Under a toy drone's nose, this bracket carries the right end of a camera that a finger tilts from level to 90° down and that must then stay put, with about 0.01 N m of friction. From the tilt axis at the bracket's inner face, the nose's flat underside is 10.5 up and has a Ø1.5 peg, 1.8 long, at 1.5 behind the axis and a hole for a 1.4 x 4 screw from above at 6.5 behind, both 2.1 outward; the belly's front is 9.5 behind. The camera brings a Ø5 trunnion that enters by 2.8, an O-ring of 5 x 1 on it, and a stop peg that enters by 1.8 and, with the camera level, lies 5.2 to 7.4 above the axis and 0 to 2 ahead; 100,000 a year.

Friction comes from the O-ring, so the bracket is built round its seat. A Ø6.6 recess leaves 0.8 mm round the trunnion for a ring 1 mm thick and squeezes it by 20%; the torque is to be tested. Behind it the trunnion runs in a Ø5.2 bore.

The body is an ABS moulding 4.2 mm thick, round in front with a 9.4 mm radius and hollow from the inner side, with walls of 1.1. Two ribs in that hollow stop the camera's peg. One has its front face in line with the axis and meets the peg at level; the other lies 2 mm below the axis and meets it after 90°. The lower rib ends within the front wall, 8.6 mm ahead of the axis; at 8.9 its front corner would poke through the round outside by up to 0.06 mm.

A pad on top bears on the nose. The screw pulls it up, and the nose's peg in a Ø1.6 hole keeps the bracket from turning about that one screw.

CAD program (CadQuery, mm):

```python
"""Right cheek."""

import math
import cadquery as cq

DRAFT = 0.7  # degrees, on walls, ribs, bosses and pad
SCREW_L = 4
PILOT = 1.1
BOSS = 3.1
CHIN = 30
TILT_Z = 19.5
CHEEK_T = 4.2
CHEEK_R = 9.4
TRUNNION_D = 5
CHEEK_SCREW = 6.5
CHEEK_PEG = 1.5
CASE = 1.1


def span(x0, x1, y0, y1):
    """A rectangle from edge to edge."""
    return cq.Workplane("XY").center((x0 + x1) / 2, (y0 + y1) / 2).rect(x1 - x0, y1 - y0)


def block(x0, x1, y0, y1, z0, z1):
    """A low block, without draft."""
    return cq.Workplane("XY").box(x1 - x0, y1 - y0, z1 - z0, centered=False).translate((x0, y0, z0))


def outline(r):
    """Round to the nose side, square to the tail."""
    return (
        cq.Workplane("XY")
        .moveTo(0, r)
        .threePointArc((-r, 0), (0, -r))
        .lineTo(r, -r)
        .lineTo(r, r)
        .close()
    )


STOP_PEG_T = 2


def cheek_holes():
    """For the screw and the peg that hold a cheek under the nose."""
    face = cq.Workplane("XZ", origin=(0, CHIN - TILT_Z, 0))
    screw = face.center(CHEEK_SCREW, CHEEK_T / 2).circle(PILOT / 2).extrude(SCREW_L)
    peg = face.center(CHEEK_PEG, CHEEK_T / 2).circle(1.6 / 2).extrude(2.3)
    return screw.union(peg)


def make_left_cheek():
    """Its x points to the tail, y up, and z outward along the tilt axis."""
    pad, inside = CHIN - TILT_Z, CHEEK_T - CASE
    cheek = outline(CHEEK_R).extrude(CHEEK_T, taper=DRAFT).faces(">Z").edges().fillet(1)
    cheek = cheek.cut(outline(CHEEK_R - CASE).extrude(inside, taper=DRAFT))
    cheek = cheek.union(cq.Workplane("XY").circle(8.6 / 2).extrude(inside, taper=-DRAFT))
    cheek = cheek.union(
        span(CHEEK_SCREW - BOSS / 2, CHEEK_R - 0.5, 4.4, CHEEK_R - 0.5).extrude(inside, taper=-DRAFT)
    )
    # the pad that bears on the nose
    cheek = cheek.union(
        span(CHEEK_PEG - 1.7, CHEEK_SCREW + BOSS / 2, CHEEK_R - 0.9, pad).extrude(CHEEK_T - 0.3, taper=DRAFT)
    )
    cheek = cheek.union(block(0, CASE, 4, CHEEK_R - 0.5, 0.2, inside))  # stop, level
    # stop, looking down; its corner stays within the round wall
    cheek = cheek.union(block(0.8 - CHEEK_R, -3.4, -STOP_PEG_T - CASE, -STOP_PEG_T, 0.2, inside))
    cheek = cheek.cut(cq.Workplane("XY").circle((TRUNNION_D + 0.2) / 2).extrude(inside))
    # squeezes a 5 x 1 O-ring by 20%, for friction
    cheek = cheek.cut(cq.Workplane("XY").circle(6.6 / 2).extrude(1.3))
    cheek = cheek.cut(cq.Workplane(obj=cq.Solid.makeCone(6.6 / 2 + 0.2, 6.6 / 2 - 0.1, 0.3)))
    return cheek.cut(cheek_holes())


def make_right_cheek():
    return make_left_cheek().mirror("XY")


result = make_right_cheek()
```
